An M8 stud ties a switch's mechanism to its mounting plate. It comes forward through an 8.4 mm hole in the mechanism's 4 mm middle plate and stands 13 mm proud of it. I want one part that tightens this stud and also carries the cubicle's fascia, which is fixed by an M6 screw 46 mm in front of that plate, on the same axis.

The part must clamp the plate as firmly as a normal M8 nut, 6.8 mm high, and must be tightened from the front with a common spanner. The switch jolts at each of its 8,000 operations. The mechanism's front cover begins 48 mm in front of the middle plate and has a window here; the part must stay behind it. It stands indoors in dry air. 2,000 a year.

Nut and spacer can be one piece, because both lie on the same axis. I cut it from 12 mm hexagon bar, so a spanner fits anywhere along it and no flats need milling. The lathe faces, chamfers and taps the two ends.

It is 46 mm long, which puts the fascia's screw face where it is wanted and 2 mm behind the cover.

The rear end has an M8 thread 16 mm deep. The stud fills 13 mm of it, nearly twice the height of a normal nut, and can't bottom before the post clamps the plate. Across the flats 2 mm of wall remains round the thread.

Nothing in the post's shape keeps it from working loose under the jolts: its thread and its rear face are plain, and no lock washer lies under it. So medium-strength thread locker goes on the front 13 mm of the stud, clean of oil, before the post is screwed on and tightened. It gets a day to set before the switch is first operated. A spanner still takes the post off, and it needs fresh locker when it goes back on.

The front end takes M6, 12 mm deep. Between the two drilled holes nearly 8 mm stays solid, so stud and screw never meet.

Free-cutting steel suits a part that is mostly tapping, and zinc plating is enough indoors.

CAD program (FreeCAD, mm):

```python
"""Fascia post. It is the nut of the mechanism's M8 tie stud, and carries the cubicle's fascia on M6. Its rear face, on the middle plate, is z = 0."""

import FreeCAD as App
import Part
from FreeCAD import Vector
from math import cos, radians, sin, tan

PITCH = {4: 0.7, 6: 1, 8: 1.25, 10: 1.5}
THREAD_LEAD = 0.2  # tapped holes are countersunk so far beyond the thread
FRONT_THREAD = (6, 12)
POST_FLATS, POST_L, POST_THREAD = 12, 46, (8, 16)


def tap_drill(size):
    return round(size - PITCH[size], 1)


def revolved(*points):
    """The solid of a closed (radius, z) profile turned about the z axis."""
    corners = [Vector(r, 0, z) for r, z in points]
    profile = Part.Face(Part.makePolygon(corners + corners[:1]))
    return profile.revolve(Vector(0, 0, 0), Vector(0, 0, 1), 360)


def tapped(size, length):
    """The room of a blind tapped hole that enters at z = 0 and runs down, with its tap drill."""
    core, floor = tap_drill(size), -length - 3 * PITCH[size]
    return revolved(
        (0, 0), (0, floor - 0.3 * core), (core / 2, floor), (core / 2, -length), (size / 2, -length), (size / 2, -THREAD_LEAD),
        (size / 2 + THREAD_LEAD, 0),
    )


def hexagon(flats, height):
    """A hexagon on z = 0 with its corners chamfered."""
    radius = flats / 2 / cos(radians(30))
    corner = radius + 0.1
    drop = (corner - flats / 2) * tan(radians(30))
    points = [Vector(radius * cos(radians(a)), radius * sin(radians(a)), 0) for a in range(0, 360, 60)]
    piece = Part.Face(Part.makePolygon(points + points[:1])).extrude(Vector(0, 0, height))
    return piece.common(revolved(
        (0, 0), (flats / 2 - 0.1, 0), (corner, drop), (corner, height - drop), (flats / 2 - 0.1, height), (0, height),
    ))


post = hexagon(POST_FLATS, POST_L)
post = post.cut(tapped(*POST_THREAD).rotated(Vector(0, 0, 0), Vector(1, 0, 0), 180))  # goes onto the stud with medium-strength thread locker
post = post.cut(tapped(*FRONT_THREAD).translated(Vector(0, 0, POST_L)))

result = post
Part.show(result)
```
